- Large gear of a robot's base-turning axis. It passes the motor's drive to the input of a hollow reducer.
- Datum: the reducer input's mounting face, z = 0, pointing up. The input has a Ø80 pilot 6 mm high and six M6 threads, 12 deep, on a 98 mm circle.
- A fixed Ø70 tube rises through the middle.
- The driving pinion has 20 teeth, module 2, 20°. Its axis is 125 mm away and its teeth run from z = 2 to 24.
- Room: a Ø222 chamber, open toward the pinion, from z = −6 to 28.
- Peak: 48 N m at the pinion, so 2.4 kN at the teeth and about 250 N m here. Top speed is 750 rpm, in soft grease.
- The shop hardens teeth but can't grind them.
- 800 a year.

Centres of 125 mm at module 2 need 125 teeth in all, so this gear has 105. Its Ø214 tip clears the chamber by 4 mm.

The teeth are 22 mm wide and overlap the pinion's by 20. At 2.4 kN the root stress is about 2,400/(20 × 2 × 0.45) = 133 MPa, modest for case-hardened 16MnCr5. The blank is turned, hobbed and hardened. Only the seats are ground; the teeth stay as hardened, with 0.05 mm taken off them for backlash.

A Ø176 recess leaves a 10 mm web and a rim 14.5 mm thick under the teeth. It takes out about 1.8 kg that the motor would have to accelerate, and the screw heads sit inside it.

Six M6 at 14 kN and μ 0.1 on a 49 mm radius hold 410 N m by friction, against 250. The Ø80 bore centres the gear on the pilot.

CAD program (CadQuery, mm):

```python
"""Centre gear. Its underside, on the reducer input's mounting face, is at z = 274 here: the brief's z = 0."""

import math
import cadquery as cq


def polar(radius, angle):
    return radius * math.cos(math.radians(angle)), radius * math.sin(math.radians(angle))


CLEAR = {6: 6.6}
LEAD_IN = 0.5

PRESSURE_ANGLE, BACKLASH = math.radians(20), 0.05  # off each gear's teeth


def half_gap(module, teeth, radius, angle=PRESSURE_ANGLE, backlash=BACKLASH):
    """Half the angle of an involute tooth gap at a radius."""
    pitch = module * teeth / 2
    roll = math.acos(min(1, pitch * math.cos(angle) / radius))
    return math.degrees(math.pi / 2 / teeth + backlash / 2 / pitch + math.tan(roll) - roll - math.tan(angle) + angle)


S_GEAR_PILOT = 80
module, teeth, z0, z1 = 2, 105, 274, 296
tip = module * (teeth + 2)
recess, seat = 176, 284

# A turned blank. Square outer corners are chamfered.
blank = (
    cq.Workplane("XY", origin=(0, 0, z0))
    .circle(tip / 2)
    .extrude(z1 - z0)
    .faces(">Z")
    .workplane()
    .cboreHole(S_GEAR_PILOT, recess, z1 - seat)
    .edges("%CIRCLE")
    .filter(lambda e: e.radius() < S_GEAR_PILOT / 2 + 1 or abs(e.Center().z - seat) > 1)
    .chamfer(LEAD_IN)
)

gear = (
    blank.faces(">Z")
    .workplane(origin=(0, 0, z1))
    .polarArray(98 / 2, 0, 360, 6)
    .hole(CLEAR[6])
)

# Involute teeth from z0 to z1, the first on +X.
pitch = module * teeth / 2
root, over = pitch - 1.25 * module, pitch + 1.1 * module
flank = [polar(r, half_gap(module, teeth, r)) for r in (root, (root + over) / 2, over)]
other = [(x, -y) for x, y in flank]
gap = (
    cq.Workplane("XY", origin=(0, 0, z0))
    .moveTo(*flank[0])
    .threePointArc(flank[1], flank[2])
    .lineTo(over + module, 0)
    .lineTo(*other[2])
    .threePointArc(other[1], other[0])
    .close()
    .extrude(z1 - z0)
    .val()
)
gaps = (
    cq.Workplane("XY")
    .polarArray(0, 180 / teeth, 360, teeth)
    .eachpoint(lambda loc: gap.moved(loc))
)

result = gear.cut(gaps)
```
